This is the top plate of a small four-rotor aircraft's frame. It ties four arm clamps together and carries electronics and a camera mast. Positions are in mm from the centre, x to the nose.

- Clamps lie on the diagonals. Each offers two M3 threads from below, 88 out and 8 to either side of the diagonal.
- M3 threads for screws from above: (±23, ±23), (-21, ±37), (20, ±37), (52, ±20), (88, ±26).
- The battery's top lies 2.3 mm below the plate, over the middle. Two foam strips glued under the plate at (±30, 0), 5 wide and 50 long, press it down, and a 0.5 mm plastic sheet shields it from what stands out of the plate.
- Cables pass at (-44, -8 to 14), (38, 0) and (78, 0).
- An octagonal shell, whose inner faces lie at least 104 from the centre, is lowered over it.
- Each rotor's thrust pushes 120 N inward at its clamp; a hard landing may push up to 2 kN.
- Light weight matters. 30 a year.

The large loads lie in the plate's own plane, so a flat sheet does the job as long as it doesn't buckle: 1.5 mm 6061-T6, laser cut. It is an octagon 190 mm across flats, which leaves at least 9 mm to the shell.

A thread cut in 1.5 mm would have only three turns. The twelve M3 threads are therefore clinch nuts in 4.2 mm holes, pressed in after anodising. They stand 1.5 mm out underneath, which leaves 0.8 mm over the battery, enough for its 0.5 mm shield. The clamps' eight screws pass through 3.4 mm holes.

Windows take out metal between the screw points, and three of them are also the cable ways. In a hard landing each clamp screw takes up to 1 kN, or 1,000 / (3 x 1.5) = 222 MPa of bearing pressure. 6061-T6 stands about 350 MPa before a hole stretches, so the holes hold.

Buckling is the weak spot. A 1.5 mm strip that spans the 176 mm between opposite clamps, held square at both ends, buckles at 4 x π² x 69,000 x (1.5³ / 12) / 176² = 25 N per mm of its width. The push of 2 kN thus needs 80 mm, and a cut across the round windows at the tail finds only 49 mm of metal, so the plate as drawn falls short. It must be cut from 2 mm sheet, which buckles at 59 N per mm and needs only 34 mm. That adds 23 g. The extra 0.5 mm goes on top, so that the battery keeps its gap, and the shell must be taller by as much. The mast and the covers stiffen the plate by an unknown amount, and the narrow webs between the windows add to the doubt, so a drop test has to settle both, with a dummy in the battery's place.

The part in FreeCAD (millimetres):

```python
"""Upper plate."""

import FreeCAD as App
import Part
from FreeCAD import Vector
from math import cos, radians, sin

HEADING = 225  # the nose lies between two arms
CLEAR = {2: 2.4, 2.2: 2.6, 2.5: 2.9, 3: 3.4}  # clearance holes by screw size
CLINCH_HOLE = 4.2
PLATE_T = 1.5
UPPER_AF = 190
CLAMP_X = 88
CAP_HOLES = [(0, -8), (0, 8)]
FC_HOLES = [(x, y) for x in (-23, 23) for y in (-23, 23)]
HOOD_HOLES = [(x, y) for x in (-21, 20) for y in (-37, 37)]
MAST_HOLES = [(52, -20), (52, 20), (88, -26), (88, 26)]


def polar(r, angle):
    return r * cos(radians(angle)), r * sin(radians(angle))


def round_corners(solid, radius):
    """Fillet the upright edges of a plate-thick prism."""
    return solid.makeFillet(radius, [e for e in solid.Edges if e.BoundBox.ZLength > PLATE_T / 2])


def octagon(across, radius):
    points = [Vector(*polar(across / 2 / cos(radians(22.5)), 22.5 + a), 0) for a in range(0, 360, 45)]
    face = Part.Face(Part.makePolygon(points + points[:1]))
    return round_corners(face.extrude(Vector(0, 0, PLATE_T)), radius)


def windows(points, length, width, radius):
    """Rounded rectangular cutters centred on the points."""
    return [
        round_corners(Part.makeBox(length, width, PLATE_T, Vector(x - length / 2, y - width / 2, 0)), radius)
        for x, y in points
    ]


def bores(points, d):
    return [Part.makeCylinder(d / 2, PLATE_T, Vector(x, y, 0)) for x, y in points]


def grid(dx, dy):
    return [(x, y) for x in (-dx / 2, dx / 2) for y in (-dy / 2, dy / 2)]


ARMS_IN_BODY = [App.Rotation(Vector(0, 0, 1), 90 * k - HEADING) for k in range(4)]


def under_arms(points):
    """Points of one arm's frame, repeated at all four in the body's."""
    return [tuple(arm.multVec(Vector(x, y, 0)))[:2] for arm in ARMS_IN_BODY for x, y in points]


CAP_SCREWS = under_arms([(CLAMP_X + x, y) for x, y in CAP_HOLES])
NOSE_PORT = (78, 0)  # cable way under the mast

cutters = windows([(0, -65), (0, 65)], 70, 38, 8)
cutters += windows([(0, 0)], 34, 50, 8)
cutters += windows([(-62, 0)], 46, 60, 8)
cutters += windows([NOSE_PORT], 20, 28, 6)
cutters += bores(grid(92, 88), 16)
cutters += windows(grid(140, 84), 18, 12, 5)
cutters += windows(grid(94, 142), 8, 18, 3.5)
cutters += windows([(39, 0)], 14, 22, 5)
cutters += bores(CAP_SCREWS, CLEAR[3])
cutters += bores(FC_HOLES + HOOD_HOLES + MAST_HOLES, CLINCH_HOLE)

plate = octagon(UPPER_AF, radius=6).cut(cutters)

result = plate
Part.show(result)
```
